Please design the piece that joins a planetary reducer to the side of a linear axis, 400 a year. Datum: the pulley axis, and the axis's outer wall at z = 0, z outward.

The wall is extruded and not accurate. A window in it, 58.5 along by 44.5 high with 6.5 corners, exposes a machined pulley housing at z = -6.05. Four M4 screws come out of that face at 50 along by 32 high, with 10 mm of thread.

The reducer is 62 square, with a spigot 50 x 3 and four M5 threads, 8 deep, on a 70 circle. Its shaft is clamped in the pulley's shaft by a collar 36 across, which reaches z = 7. That joint sets the alignment. The collar's M5 screw, 12.5 off the axis and at z = 0.5, is tightened from outside after assembly. The key comes in from the end of the linear axis, while its end plate is off, along a groove in the wall 6.4 high, 2.5 deep and centred 5.5 below the pulley axis.

It carries 14.3 N m of torque and about 3 N m from the overhanging motor. The bench is 36 below the axis.

The true face is the housing, not the wall, so the mount reaches it with a pad 58 x 44 and 6.05 deep. The pad has 0.25 mm of room all round in the window. It squares the reducer but does not centre it, so it cannot push the clamped shafts sideways. It could still tilt them, so the pad's face and the outer face are milled parallel within 0.02 mm. The plate stands 0.3 mm clear of the wall, so that the wall cannot tilt it either.

It is milled from 6061. The outer face lies at z = 10.5, with a 50 H7 seat 3.5 deep for the spigot; the spigot then ends 0.5 mm clear of the collar. A 40 mm bore leaves 2 mm round the collar, and 1 mm at the head of its screw, which turns at a radius of 19. The plate is 68 square, which keeps it 2 mm off the bench.

The M5 screws enter from behind, in 9 mm counterbores, and are tightened before the mount is fitted. The M4 threads are 11 deep. A 6 mm hole let in from the edge lets a key reach the collar's screw. Under the plate it is an open half-round channel, and only in the pad a whole hole, so it is plunged with an end mill; a drill would wander.

CAD program (build123d, mm):

```python
"""Drive mount. From the profile's side at z = 0, about the pulley axis; x points down, and y along the profile toward the carriage. Its pad sits square on the face that is cut with the bearing seat.
The reducer's shaft is its pilot: the pad floats in its window until the collar is tight, so it does not push the two shafts out of line sideways."""

import math
from build123d import *

BODY_W = 65
POCKET_W = 53
PITCH = {3: 0.5, 4: 0.7, 5: 0.8, 6: 1}
TAP_DRILL = {3: 2.5, 4: 3.3, 5: 4.2, 6: 5}
CLEAR = {3: 3.4, 4: 4.5, 5: 5.5}
LEAD_IN = 0.5
LOCK_W = 13
LOCK_X = 26.5
LOCK_SCREW_R = 12.5
LOCK_SEAT = 4.5
LOCK_PORT_D, LOCK_PORT_TURN = 6, -14  # the key's way to its screw, through the mount and along the profile's side groove
HOUSING_W = POCKET_W - 0.1
COVER_R = 3
MOUNT_W, MOUNT_T = 68, 10.5
MOUNT_GAP, MOUNT_BORE, MOUNT_SPOT, MOUNT_SPOT_Z = 0.3, 40, 9, 6  # the plate stands clear of the extruded wall
PAD = (44, 58)
PAD_R = 6.5
PAD_L = (BODY_W - HOUSING_W) / 2
MOUNT_SCREWS = (32, 50)
MOUNT_THREAD = 11
PILOT_D, PILOT_L, BOLT_CIRCLE = 50, 3, 70  # 60 frame servo face: spigot 50, four M5 on 70
LOW = (Align.CENTER, Align.CENTER, Align.MIN)
HIGH = (Align.CENTER, Align.CENTER, Align.MAX)
SIDES = (1, -1)


def facing(way, *points):
    """Places whose z points out of a face."""
    return Locations(*[Plane(origin=p, z_dir=way) for p in points])


def round_part(*outline):
    """A body of revolution about z, from (radius, z) corners."""
    with BuildPart() as body:
        with BuildSketch(Plane.XZ):
            Polygon(*outline, align=None)
        revolve(axis=Axis.Z)
    return body.part


def drilled(d, depth):
    """A blind hole with the point of a 140 degree drill."""
    return round_part((0, 0), (0, -depth - d / 2 * math.tan(math.radians(20))), (d / 2, -depth), (d / 2, 0))


def core_depth(size, depth):
    return depth + math.ceil(3 * PITCH[size])


def tapped(size, depth):
    """A blind thread, at its major diameter, with its core hole."""
    with BuildPart() as hole:
        add(drilled(TAP_DRILL[size], core_depth(size, depth)))
        Cylinder(size / 2, depth, align=HIGH)
    return hole.part


def corners(size):
    return [(a * size[0] / 2, b * size[1] / 2) for b in SIDES for a in SIDES]


def bolt_circle():
    return PolarLocations(BOLT_CIRCLE / 2, 4, 45)


def lock_screw():
    """Across the collar's slit, about the drive shaft's own z."""
    return Plane(origin=(LOCK_SCREW_R, -LOCK_SEAT, LOCK_X + LOCK_W / 2), z_dir=(0, -1, 0))


def lock_port():
    """The same line in the mount, with the collar turned to the port."""
    return Plane(Pos(0, 0, -BODY_W / 2) * Rot(0, 0, LOCK_PORT_TURN) * lock_screw().location)


r, floor = PILOT_D / 2, MOUNT_T - PILOT_L - 0.5
with BuildPart() as mount:
    with BuildSketch(Plane.XY.offset(-PAD_L)):
        RectangleRounded(*PAD, PAD_R)
    extrude(amount=PAD_L + MOUNT_GAP)
    chamfer(mount.edges().group_by(Axis.Z)[0], LEAD_IN)
    with BuildSketch(Plane.XY.offset(MOUNT_GAP)):
        RectangleRounded(MOUNT_W, MOUNT_W, COVER_R)
    extrude(amount=MOUNT_T - MOUNT_GAP)
    Hole(MOUNT_BORE / 2)
    # H7 seat for the reducer's spigot, and its four screws from behind
    add(round_part((0, floor), (r, floor), (r, MOUNT_T - LEAD_IN), (r + LEAD_IN, MOUNT_T), (0, MOUNT_T)), mode=Mode.SUBTRACT)
    with facing((0, 0, -1), (0, 0, -PAD_L)):
        with bolt_circle():
            CounterBoreHole(CLEAR[5] / 2, MOUNT_SPOT / 2, PAD_L + MOUNT_SPOT_Z)
    with facing((0, 0, -1), *[(x, y, -PAD_L) for x, y in corners(MOUNT_SCREWS)]):
        add(tapped(4, MOUNT_THREAD), mode=Mode.SUBTRACT)
    with Locations(lock_port()):
        Cylinder(LOCK_PORT_D / 2, MOUNT_W / 2, align=LOW, mode=Mode.SUBTRACT)

result = mount.part
```
